Design the transverse member of a small vehicle's welded chassis; two per vehicle make 400 a year. It stands on the floor plate, 144 mm under the top plate, and crosses two 5 mm lengthwise plates at ±142.5 mm from the centre, which are slotted from above to half height. Suspension arms pass through it on both sides, between 201 and 234 mm out; the deeper one is 50 mm high, centred 37 mm above the floor plate, and pivots 93 mm away. The member must stop that arm at 1.6° down and 2.8° up, where a wheel carrying one side alone presses up with 5 kN. A battery's tongue, 100 × 4 mm, slides under it at the centre, and cables cross high up. The side panels' feet leave ±260 mm.

The travel stops cost nothing if they are edges of the plate itself, so this is one flat laser-cut piece of 5 mm S235, 490 × 144 mm, welded in and powder-coated.

Each end has a notch from 195 mm outward. Its edges lie 9.3 and 66.7 mm above the floor plate, where the arm's edges arrive at −1.6° and +2.8°. The weakest section is above the slot for the lengthwise plate, 72 mm high: 5 kN at 81 mm gives 94 MPa there, ignoring the weld that fills the slot.

Those slots are 5.2 mm wide and rise from the bottom to half height, so the plates interlock and locate each other for welding. A 102 × 4.6 mm opening at the bottom lets the battery's tongue in and holds it down. Three 59 × 53 mm windows pass the cables.

CAD program (CadQuery, mm):

```python
"""Cross beam, as it stands in the vehicle: z = 0 is the ground, and the top of the floor plate lies at z = 33."""

import math
import cadquery as cq

SKIRT_Z = 25
BASE_TOP = 182
TOP_T = 5
FLOOR_T = 8
PLATE_T = 5
FLOOR_Z = SKIRT_Z + FLOOR_T
FRAME_TOP = BASE_TOP - TOP_T
WEB_X = 142.5
BEAM_Y = 115
BEAM_HALF = 245
BEAM_WAYS = (-104, 0, 104)
WAY_Z = 135
WAY = (59, 53)
WAY_R = 12
PIVOT_Y = 208
WHEEL = (140, 44)
AXLE_Z = WHEEL[0] / 2
REAR_X = 201
ROCKER_HALF = (25, 19)
SWING = (-1.6, 2.8)  # degrees down and up of the front rocker, the deeper of the suspension arms
BATTERY_TONGUE = (100, 20, 4)


def window(x, z, w, h, r=0):
    """A cutter through the plate, w wide and h high, with its corners rounded by r."""
    block = cq.Workplane("XY").box(w, 2 * PLATE_T, h)
    if r:
        block = block.edges("|Y").fillet(r)
    return block.translate((x, 0, z))


FRAME_H, FRAME_MID, SLOT = FRAME_TOP - FLOOR_Z, (FRAME_TOP + FLOOR_Z) / 2, PLATE_T + 0.2


def swing_stops():
    """The notch's lower and upper edge, which the front rocker meets at the ends of its travel."""
    lever = PIVOT_Y - BEAM_Y + PLATE_T / 2
    return [AXLE_Z + lever * math.tan(math.radians(a)) + math.copysign(ROCKER_HALF[0], a) / math.cos(math.radians(a)) for a in SWING]


low, high = swing_stops()
beam = cq.Workplane("XY").box(2 * BEAM_HALF, PLATE_T, FRAME_H).translate((0, 0, FRAME_MID))
for x in BEAM_WAYS:
    beam = beam.cut(window(x, WAY_Z, *WAY, WAY_R))
beam = beam.cut(window(0, FLOOR_Z, BATTERY_TONGUE[0] + 2, 2 * BATTERY_TONGUE[2] + 1.2))
for side in (1, -1):
    notch = window(side * BEAM_HALF, (low + high) / 2, 2 * (BEAM_HALF - REAR_X + 6), high - low, 3)
    beam = beam.cut(notch).cut(window(side * WEB_X, FLOOR_Z, SLOT, FRAME_H))

result = beam
```
